Hand-laid copper coils must be insulated from the steel slots of a motor's stator. One liner goes into each slot before winding.

- Slot: 231 mm long, with a round bottom of 3.5 mm radius centred 66.5 mm from the motor axis. Its sides close toward the axis at 5° each, and it ends 51.5 mm from the axis at a 2.6 mm mouth.
- Contents: 32 enamelled wires of 1.18 mm, then a closing wedge 3.7 mm wide and 1 mm thick at the mouth end.
- Supply: 163 V three-phase.
- Winding temperature: limited to 120 °C by a thermal switch.
- The wires bend sideways as they leave the slot and must not touch its steel edge.
- Everything is varnished in place.
- 54,000 a year.

Film takes the least room from the copper. Polyester 0.25 mm thick stands the 120 °C limit and is stiff enough to hold its shape while wires are laid by hand.

The liner is a U that follows the slot with 0.05 mm left all round for varnish. Its legs are 14.5 mm long and run almost to the mouth end of the slot. The wedge therefore slides between them, and no wire can work past an edge to the steel. The U stays open toward the mouth, because the wires come in that way.

It is 237 mm long, so a 3 mm cuff stands out at each end where the wires turn over the steel edge.

At 54,000 a year a steel-rule die cuts the flat blanks. Each is folded hot round a mandrel of the slot's shape, so it keeps its form until the varnish fixes it.

CAD program (FreeCAD, mm):

```python
"""Slot liner."""

import math
import FreeCAD as App
import Part
from FreeCAD import Vector

STACK_L = 231
SLOTS = 36
SLOT_CENTRE = 66.5
SLOT_R = 3.5
VARNISH, LINER_T, CUFF = 0.05, 0.25, 3


def tan(angle):
    return math.tan(math.radians(angle))


def polar(radius, angle):
    return radius * math.cos(math.radians(angle)), radius * math.sin(math.radians(angle))


HALF_PITCH = 180 / SLOTS


def slot_side(inset, x):
    """Where the side of a slot, moved in by inset, crosses x. The teeth are parallel."""
    return x, (SLOT_R - inset) / math.cos(math.radians(HALF_PITCH)) - (SLOT_CENTRE - x) * tan(HALF_PITCH)


def slot_outline(inset, top, z=0):
    """The two sides and the round bottom of a slot, open at the top."""
    across, along = polar(SLOT_R - inset, HALF_PITCH)
    x, y = slot_side(inset, top)
    low = Vector(SLOT_CENTRE - along, -across, z)
    high = Vector(SLOT_CENTRE - along, across, z)
    return [
        Part.LineSegment(Vector(x, -y, z), low).toShape(),
        Part.Arc(low, Vector(SLOT_CENTRE + SLOT_R - inset, 0, z), high).toShape(),
        Part.LineSegment(high, Vector(x, y, z)).toShape(),
    ]


LINER_LEG = 14.5

top = SLOT_CENTRE - polar(LINER_LEG, HALF_PITCH)[0] - polar(SLOT_R - VARNISH, HALF_PITCH)[1]
outer = slot_outline(VARNISH, top, -CUFF)
inner = slot_outline(VARNISH + LINER_T, top, -CUFF)
y_outer = slot_side(VARNISH, top)[1]
y_inner = slot_side(VARNISH + LINER_T, top)[1]

# The ends of the two legs close the profile
end_high = Part.LineSegment(Vector(top, y_outer, -CUFF), Vector(top, y_inner, -CUFF)).toShape()
end_low = Part.LineSegment(Vector(top, -y_inner, -CUFF), Vector(top, -y_outer, -CUFF)).toShape()

profile = Part.Wire(outer + [end_high] + inner[::-1] + [end_low])
liner = Part.Face(profile).extrude(Vector(0, 0, STACK_L + 2 * CUFF))

result = liner
Part.show(result)
```
